Grippers bolt to this piece at the end of a robot arm. Its outer face, z 0, must be ISO 9409-1-31.5-4-M5: a 40 mm spigot 3 mm high, a 20 mm H7 recess 6 mm deep, four M5 threads on a 31.5 mm circle, and a 5 mm pin hole on that circle midway between two of them. Behind it, at z -6.5, is the turning ring of a reducer, 54 mm across with a 38 mm bore and eight M3 threads on a 47 mm circle. In that bore the end screw of the reducer's input, on a 9 mm washer, reaches forward to z -9.2. The tool weighs 7 kg and may be thrown about at 2 g; torque about z peaks at 23 N m. The joint needs a visible zero mark.

Only 6.5 mm lies between the tool face and the reducer, too little for good M5 threads. The flange therefore carries a 38 mm pilot that goes 5.5 mm into the reducer's bore. That centres it and gives 12 mm of steel, enough for threads 8.2 mm deep with their drill points. A pocket 12 mm wide and 4 mm deep in the back clears the input's end screw by 1.2 mm, and leaves 2 mm of web under the tool recess.

The disc is 56 mm across, so the eight M3 screws sit outside the spigot. Their heads are sunk 1.7 mm in 6 mm counterbores that miss the spigot by 0.5 mm. At the 23 N m peak each screw's share is 23 / 0.0235 / 8 = 122 N, carried by friction.

C45 suits threads that see many tool changes. The piece is turned, then bored, reamed and tapped on the mill. A notch in the rim marks zero.

The part in CadQuery (millimetres):

```python
"""Tool flange."""

import cadquery as cq

WRIST_LENGTH = 80
LEAD_IN, SLIP = 0.5, 0.04  # chamfer of a seat; play of a pilot
PITCH = 0.8  # M5
TAP_DRILL = 4.2
CLEARANCE = 3.4  # M3
DRILL_POINT = 0.3  # length of a drill's cone, in diameters
MARK = 2  # width of the zero notches: a blade lies in both of a pair when their joint is at 0
J6_LENGTH, J6_SPLINE_CIRCLE, J6_CUP = 23.5, 47, 36
SPLINE_HOLES = 8
WRIST_NOSE = 50
TOOL_SPIGOT, TOOL_RECESS, TOOL_CIRCLE, TOOL_PIN, FLANGE_D = (40, 3), (20, 6), 31.5, 5, 56  # ISO 9409-1-31.5-4-M5
FLANGE_BACK, FLANGE_PILOT, FLANGE_GRIP = WRIST_NOSE + J6_LENGTH - WRIST_LENGTH, -12, 1.8
EDGE = 0.3


def turned(profile):
    """A body of revolution about z, from (radius, z) corners."""
    return cq.Workplane("XZ").polyline(profile).close().revolve(360, (0, 0, 0), (0, 1, 0))


def drilled(d, depth, drill, drill_depth):
    """What a tap or reamer and the drill before it take away."""
    return turned([
        (0, 0), (d / 2, 0), (d / 2, -depth), (drill / 2, -depth),
        (drill / 2, -drill_depth), (0, -drill_depth - DRILL_POINT * drill),
    ]).val()


pilot_r = (J6_CUP + 2 - SLIP) / 2
flange_r = FLANGE_D / 2
spigot_r, spigot_z = TOOL_SPIGOT[0] / 2, -TOOL_SPIGOT[1]
recess_r, recess_z = TOOL_RECESS[0] / 2, -TOOL_RECESS[1]
room_r, room_z = 6, FLANGE_PILOT + 4  # room for the input's end screw and washer

body = turned([
    (0, room_z),
    (room_r, room_z),
    (room_r, FLANGE_PILOT),
    (pilot_r - EDGE, FLANGE_PILOT),
    (pilot_r, FLANGE_PILOT + EDGE),
    (pilot_r, FLANGE_BACK),
    (flange_r - EDGE, FLANGE_BACK),
    (flange_r, FLANGE_BACK + EDGE),
    (flange_r, spigot_z - EDGE),
    (flange_r - EDGE, spigot_z),
    (spigot_r, spigot_z),
    (spigot_r, -EDGE),
    (spigot_r - EDGE, 0),
    # tool recess
    (recess_r + LEAD_IN, 0),
    (recess_r, -LEAD_IN),
    (recess_r, recess_z),
    (0, recess_z),
])

# tool screws
tap = drilled(5, 8.2, TAP_DRILL, 8.2 + 2 * PITCH)
tool_screws = (
    cq.Workplane("XY")
    .polarArray(TOOL_CIRCLE / 2, 45, 360, 4)
    .eachpoint(lambda loc: tap.moved(loc))
)
body = body.cut(tool_screws)

# tool pin
tool_pin = drilled(TOOL_PIN, 7, TOOL_PIN - 0.2, 7 + 1)
body = body.cut(cq.Workplane(obj=tool_pin).translate((TOOL_CIRCLE / 2, 0, 0)))

# J6 circular spline
body = (
    body.copyWorkplane(cq.Workplane("XY", origin=(0, 0, spigot_z)))
    .polarArray(J6_SPLINE_CIRCLE / 2, 180 / SPLINE_HOLES, 360, SPLINE_HOLES)
    .cboreHole(CLEARANCE, 6, spigot_z - FLANGE_BACK - FLANGE_GRIP)
)

# zero notch of J6
result = (
    body.copyWorkplane(cq.Workplane("XY", origin=(flange_r + 1, 0, spigot_z)))
    .slot2D(5, MARK)
    .cutBlind(-4)
)
```
